- Purpose: hold the point of a V-shaped heated filament taut in a vacuum cell.
- Datum: axis of a 1.59 mm nickel post and the rear face of a bead on it.
- The spring is fixed on the post directly behind the bead, without glue or solder.
- The filament, 0.025 mm thick, hangs 4.4 mm above the post's axis and 9.9 behind the bead. Both legs run back from there, and it must not slip sideways or off.
- Pull: about 0.05 N forward. Heat lengthens the filament by 0.03 mm and the mount may settle by 0.05, so the pull must hardly change over that.
- Room: a 9.8 mm bore, its axis 2.4 above the post's.
- 4,000 a year.

Holding 0.05 N through 0.08 mm of change calls for a spring that deflects several times as far. I bend it from 0.2 mm phosphor bronze wire, which is springy, welds and needs no plating.

Four close turns grip the post; their inside is 0.07 under the post, so they lie close for a spot weld. From there the wire steps up 1.2, runs back 8 and rises to the filament. Run and riser bend together: 0.05 x (3.2² x 8 + 4.4³ / 3) / 8.6 = 0.6 mm. A change of 0.08 then costs about an eighth of the pull. At the root the wire sees 0.22 N mm / 0.00079 mm³ = 280 MPa, which hard bronze wire takes.

A spring made with its notch at the filament's place would only reach the filament and pull with 0 N instead of 0.05. So the program draws the free shape: the run slopes up by 5.5° toward the rear, and the riser leans forward by 5.5° more, 11° in all. The lean sets the notch 3.2 x sin 11° = 0.61 mm further forward, and the tilt of run and hook adds 0.05. The notch also stands about 0.9 higher, and the load brings it back to the filament.

The end is a V-shaped hook, open to the front, with its notch at the filament's height under load. The pull draws the filament into the notch.

CAD program (CadQuery, mm):

```python
"""Spring, drawn free, as it is bent. y runs back along the post's axis from the centre of the first turn's wire, 0.1 behind the bead's rear face."""

from math import pi, radians, tan
import cadquery as cq

WIRE_D = 25.4 / 16
WIRE_CIRCLE_R = 2.4
PIN_Z = WIRE_CIRCLE_R / 2
POST_Z = -WIRE_CIRCLE_R
FILAMENT_D = 0.025
FILAMENT_Z = PIN_Z + (WIRE_D + FILAMENT_D) / 2
SPRING_D = 0.2
SPRING_TURNS = 4
SPRING_PITCH = 0.25
SPRING_BEND = 0.4
SPRING_PRELOAD = 11  # degrees that the free riser leans forward; pulls with 0.05 N over 0.6 mm
SPRING_GRIP = 0.07  # wound small, so that the coil lies close for its weld
SPRING_R = (WIRE_D + SPRING_D - SPRING_GRIP) / 2
SPRING_ROOT, SPRING_RUN, HOOK_REACH, HOOK_ANGLE = 1.2, 8, 1.2, 30


def spring_leg():
    """From the coil it runs back along the post, then up to a hook that opens to the front, with its notch at the filament's height under load."""
    high, rise = FILAMENT_Z - POST_Z, HOOK_REACH * tan(radians(HOOK_ANGLE))
    corners = [(0, 0), (SPRING_ROOT * SPRING_PITCH / (2 * pi * SPRING_R), SPRING_ROOT), (SPRING_RUN, SPRING_ROOT),
               (SPRING_RUN, high - rise), (SPRING_RUN + HOOK_REACH, high), (SPRING_RUN, high + rise)]
    points = [cq.Vector(SPRING_R, SPRING_TURNS * SPRING_PITCH + y, z) for y, z in corners]
    for bend in (1, 2):  # from the loaded to the free shape: half the preload at the run's root, half at the riser's foot
        pivot = points[bend]
        tilted = cq.Plane(origin=pivot, xDir=(0, 1, tan(radians(SPRING_PRELOAD / 2))), normal=(1, 0, 0))
        points[bend + 1:] = [tilted.toWorldCoords((p.y - pivot.y, p.z - pivot.z)) for p in points[bend + 1:]]
    return cq.Wire.makePolygon(points).fillet(SPRING_BEND)


turns = cq.Wire.makeHelix(SPRING_PITCH, SPRING_TURNS * SPRING_PITCH, SPRING_R, lefthand=True)
turns = turns.rotate(cq.Vector(0, 0, 0), cq.Vector(1, 0, 0), -90)
path = cq.Wire.assembleEdges(turns.Edges() + spring_leg().Edges())

start = cq.Plane(origin=(SPRING_R, 0, 0), xDir=(1, 0, 0), normal=(0, SPRING_PITCH, 2 * pi * SPRING_R))
spring = cq.Workplane(start).circle(SPRING_D / 2).sweep(path, transition="transformed")

result = spring
```
